Wanted: a removable closure for each end of the battery bay in a small robot's torso.
- The bay lies between two parallel frame walls with inner faces 38.5 mm apart. At each end the walls' edges lean outward, 30 degrees from vertical.
- Each wall has two clear holes for M2 screws, 10 mm apart along that edge and 4.5 mm in from it. Only the walls' outsides can be reached.
- The closure lies flush with the leaning edges and may take up 20 mm along them.
- The battery is a soft pack of 105 g, 36 mm wide, with its end face upright. Level with the middle of the hole pairs it is about 13 mm inside the edge. Nothing sharp may touch it.
- A plastic stop, made to suit, is bonded to the closure's inner face and bears on the pack.
- In a fall the pack pushes outward with about 50 N.
- 1,000 a year.

With screws reachable only from outside the walls, the closure must bring its own threads. I bend a U from 1.2 mm 5052-H32: a 38.5 mm web across the gap and a 7.5 mm flange along each wall, with two self-clinching M2 nuts in each flange, 4.5 mm from the outer face. The rims of their 3.6 mm holes are then only 0.3 mm from the bends, and bending would pull them out of round, so these holes are drilled after bending, in a jig that seats on the web's outer face.

The web is 16 mm high. Taking the fall's 50 N at mid-span, and the ends as free to turn, the moment is 50 x 38.5/4 = 481 N mm. The section modulus is 16 x 1.2²/6 = 3.84 mm³, so the stress is 125 MPa against a yield of 193.

Because the strap leans and the pack stands upright, the flanges' lower corners point at the pack's skin. They are rounded to 3 mm. The part is symmetrical, so the same one closes both ends.

The model, in CadQuery:

```python
"""Battery strap. Closes the battery bay; its outer face is x = 0, and z runs along the walls' leaning edges."""

import cadquery as cq

SHEET = 1.2  # the inside bend radius is one thickness
CLINCH_HOLE = 3.6  # drilled after bending, as the rims lie only 0.3 from the bends
PAD = 19.25  # from the middle of the bay to each wall's inner face
BETWEEN = PAD
FLANGE, FLANGE_HOLE = 7.5, 4.5  # from the outer face to the flanges' ends, and to their nuts
STRAP_H = 16
STRAP_PITCH = 10

STRAP_HOLES = [(-FLANGE_HOLE, s * STRAP_PITCH / 2) for s in (-1, 1)]

inside = (
    cq.Workplane("XY", origin=(-FLANGE, 0, 0))
    .box(FLANGE - SHEET, 2 * (BETWEEN - SHEET), STRAP_H, centered=(False, True, True))
    .edges("|Z and >X")
    .fillet(SHEET)
)

holes = cq.Workplane("XZ").pushPoints(STRAP_HOLES).circle(CLINCH_HOLE / 2).extrude(BETWEEN, both=True)

strap = (
    cq.Workplane("XY", origin=(-FLANGE, 0, 0))
    .box(FLANGE, 2 * BETWEEN, STRAP_H, centered=(False, True, True))
    .edges("|Z and >X")
    .fillet(2 * SHEET)
    .cut(inside)
    .edges("|Y and <X")
    .fillet(FLANGE - FLANGE_HOLE)  # keeps the flanges' corners off the pack's skin
    .cut(holes)
)

result = strap
```
